This is one blade of a two-blade folding propeller that lifts a cargo drone. It turns anticlockwise seen from above.

- Pivot: a fixed 9.97 mm bush, its axis parallel to the rotor's and 24 mm from it.
- Thrust washers, 20 mm across, lie above and below the root with 10 mm between them; a wave washer takes up 0.7 mm more.
- A 26 mm post stands on the rotor's axis. The blade must fold at least 90 degrees either way past it.
- Swept diameter: 610 mm.
- Lift per blade: 25.5 N at 3,750 rpm for whole flights, 43.5 N at 4,900 rpm at peak.
- Rain, dust and sun; blades must match closely in weight.
- Quantity: 240 a year.

Spin governs the root. At an estimated 42 g, centred 133 mm out, the blade pulls with about 1.5 kN at 4,900 rpm. I mould it in PA6-GF30, gated at the root so that the fibres lie along the pull, and matched blades come from one tool.

The eye is 19 mm across and 10 mm high, with a 10.2 mm bore. Its two 4.4 mm walls carry 17 MPa; the bore's edge sees more and needs a spin test. The shank is 18 mm wide, so at 90 degrees its side lies 15 mm from the rotor's axis, clear of the post's 13.

The shank leaves the eye at full height and tapers into the aerofoil without a step. Solid, it would void in the mould, so two flutes, open below, leave ribs of 4.2, 3.6 and 4.2 mm under a 3.4 mm skin. The aerofoil is twisted for a pitch of 234 mm and thins from 4.4 to 1.5 mm at the tip.

The model, in build123d:

```python
"""CCW blade."""

import functools
from math import pi, radians, sin, tan
from build123d import *

PROP_D = 610
PROP_PITCH = 234
BLADE_PIVOT = 24
EYE_R = 9.5
EYE_T = 10
SHANK_HALF = 9
SHANK_L = 10
BUSH_D = 10
BLADE_EDGE, BLADE_DROOP, LAND_CROWN, SHANK_BLEND = 1, 3.5, 0.03, 10
BLADE_ROWS = [  # radius, leading edge, trailing edge, thickness, land at both edges
    *[(radius, SHANK_HALF, -SHANK_HALF, EYE_T, EYE_T, 0) for radius in (BLADE_PIVOT + SHANK_L, 37)], (50, 11.5, -13, 8.5, 6, 0.35), (66, 16, -19, 4.4, BLADE_EDGE, 0.75),
    (84, 19, -24, 4.3, BLADE_EDGE, 0.95), (105, 20, -27.5, 4.2, BLADE_EDGE, 1), (135, 20.5, -26.5, 4, BLADE_EDGE, 1), (195, 21.5, -18, 3.3, BLADE_EDGE, 1),
    (260, 23, -7, 2.5, BLADE_EDGE, 1), (285, 20, -3, 2.1, BLADE_EDGE, 1), (PROP_D / 2, 8, -1, 1.5, BLADE_EDGE, 1)]
EDGE_RIB, MIDDLE_RIB, FLUTE_SKIN, FLUTE_RAMP, FLUTE_END, FLUTE_R, FLUTE_DRAFT = 4.2, 3.6, 3.4, 2.5, 70, 1.3, 0.75  # two flutes core the shank out from below
BLADE_SECTIONS = 72


def level(z):
    return Plane.XY.offset(z)


def outline(corners):
    """A polygon; a third number rounds that corner."""
    with BuildSketch() as sketch:
        Polygon(*[corner[:2] for corner in corners], align=None)
        for x, y, radius in [corner for corner in corners if len(corner) == 3]:
            fillet(sketch.vertices().sort_by_distance((x, y, 0))[0], radius)
    return sketch.sketch


def discs(spots, d):
    with BuildSketch() as sketch:
        with Locations(*spots):
            Circle(d / 2)
    return sketch.sketch


def boss(plane, sketch, height, mode=Mode.ADD):
    extrude(plane * sketch, height, dir=plane.z_dir, mode=mode)


def lathe(profile, axis=Axis.Z, mode=Mode.ADD):
    """Revolves (diameter, place along the axis) pairs."""
    plane = Plane.XZ if axis == Axis.Z else Plane((0, 0, 0), (0, 1, 0), (0, 0, -1))
    revolve(plane * outline([(d / 2, *rest) for d, *rest in profile]), axis, mode=mode)


def even_rows(rows, count):
    """Rows at even steps, on curves that pass through the given ones and never overshoot them."""
    rates = [[(v - u) / (b[0] - a[0]) for u, v in zip(a, b)] for a, b in zip(rows, rows[1:])]
    slopes = [rates[0], *([2 * p * q / (p + q) if p * q > 0 else 0 for p, q in zip(a, b)] for a, b in zip(rates, rates[1:])), rates[-1]]
    out = []
    for i in range(count):
        radius = rows[0][0] + (rows[-1][0] - rows[0][0]) * i / (count - 1)
        k = max(j for j in range(len(rows) - 1) if rows[j][0] <= radius)
        step = rows[k + 1][0] - rows[k][0]
        t = (radius - rows[k][0]) / step
        out.append([(1 - t) ** 2 * ((1 + 2 * t) * a + t * step * p) + t * t * ((3 - 2 * t) * b + (t - 1) * step * q) for a, b, p, q in zip(rows[k], rows[k + 1], slopes[k], slopes[k + 1])])
    return out


def chord_line(row):
    """The leading and the trailing edge of a row, about the blade's pivot."""
    radius, lead, trail, *_, share = row
    slope, droop = share * PROP_PITCH / (2 * pi * radius), BLADE_DROOP * share * (2 * radius / PROP_D) ** 2
    return [Vector(radius - BLADE_PIVOT, y, (y - (lead + trail) / 2) * slope - droop) for y in (lead, trail)]


def mean_line(row, k):
    """The middle of a row's section at the share k of its chord, and half its thickness there; both edges keep a land."""
    (lead, trail), (*_, thick, land, share) = chord_line(row), row
    body = (thick - land) * abs(sin(pi * k ** (1 - 0.35 * share))) ** (0.6 + 0.3 * share)
    return lead + (trail - lead) * k + Vector(0, 0, share * body), Vector(0, 0, (land + body) / 2)


def aerofoil(row):
    """Square at the root, and hollow below where it has its full twist. The lands are crowned for draft."""
    steps, (lead, trail), (*_, land, _) = (0, 0.04, 0.15, 0.35, 0.6, 0.85, 1), chord_line(row), row
    crown, stations = Vector(0, LAND_CROWN * land, 0), [(k, *mean_line(row, k)) for k in steps]
    back, face = ([middle + half * way + crown * (2 * k - 1) for k, middle, half in stations] for way in (1, -1))
    return Face(Wire([Edge.make_spline(back, parameters=steps), Edge.make_three_point_arc(back[-1], trail, face[-1]),
                      Edge.make_spline(face, parameters=steps), Edge.make_three_point_arc(face[0], lead, back[0])]))


def shank_section():
    """As high as the eye, and flat above and below, where the thrust washers bear."""
    with BuildSketch(Plane.YZ) as sketch:
        with BuildLine():
            y, z = SHANK_HALF - LAND_CROWN * EYE_T, EYE_T / 2
            for side in (1, -1):
                ThreePointArc((side * y, -z), (side * SHANK_HALF, 0), (side * y, z))
                Line((-y, side * z), (y, side * z))
        make_face()
    return sketch.sketch


def flute_section(row, side):
    """Open below, between the middle rib and the leading (1) or trailing (-1) one. The skin over it thickens outward until the flute runs out."""
    radius, lead, trail, *_, share = row
    skin, splay = Vector(0, 0, FLUTE_SKIN + FLUTE_RAMP * share ** 2), side * EYE_T * tan(radians(FLUTE_DRAFT))
    walls = [0.5 - side * y / (lead - trail) for y in ((lead - trail) / 2 - EDGE_RIB, MIDDLE_RIB / 2)]
    outer, inner = (middle + half - skin for middle, half in (mean_line(row, k) for k in walls))
    corners = [(outer.Y + splay, outer.Z - EYE_T), (outer.Y, outer.Z, FLUTE_R), (inner.Y, inner.Z, FLUTE_R), (inner.Y - splay, inner.Z - EYE_T)]
    return Plane.YZ.offset(radius - BLADE_PIVOT) * outline(corners[::side])


@functools.cache
def blade_core():
    """The bore and the two flutes that start from it, so that the eye's wall runs straight on as the outer ribs."""
    with BuildPart() as part:
        for side in (1, -1):
            sections = [flute_section(row, side) for row in even_rows(BLADE_ROWS, BLADE_SECTIONS) if row[0] < FLUTE_END]
            extrude(sections[0], SHANK_L, dir=(-1, 0, 0))
            loft(sections)
        boss(level(EYE_T / 2), discs([(0, 0)], BUSH_D + 0.2), -1.5 * EYE_T)
    return part.part


@functools.cache
def make_ccw_blade():
    """The shank leaves the eye at its full height and tapers into the aerofoil without a step. Blades are paired to 0.05 g and balanced on their hub."""
    with BuildPart() as part:
        drafted = 2 * EYE_R - EYE_T * tan(radians(1))
        lathe([(0, -EYE_T / 2), (drafted, -EYE_T / 2), (2 * EYE_R, 0), (drafted, EYE_T / 2), (0, EYE_T / 2)])
        extrude(shank_section(), SHANK_L, dir=(1, 0, 0))
        fillet([edge for edge in part.edges() if EYE_R / 4 < edge.center().X < EYE_R / 2], SHANK_BLEND)
        loft([aerofoil(row) for row in even_rows(BLADE_ROWS, BLADE_SECTIONS)])
        add(blade_core(), mode=Mode.SUBTRACT)
    return part.part


result = make_ccw_blade()
```
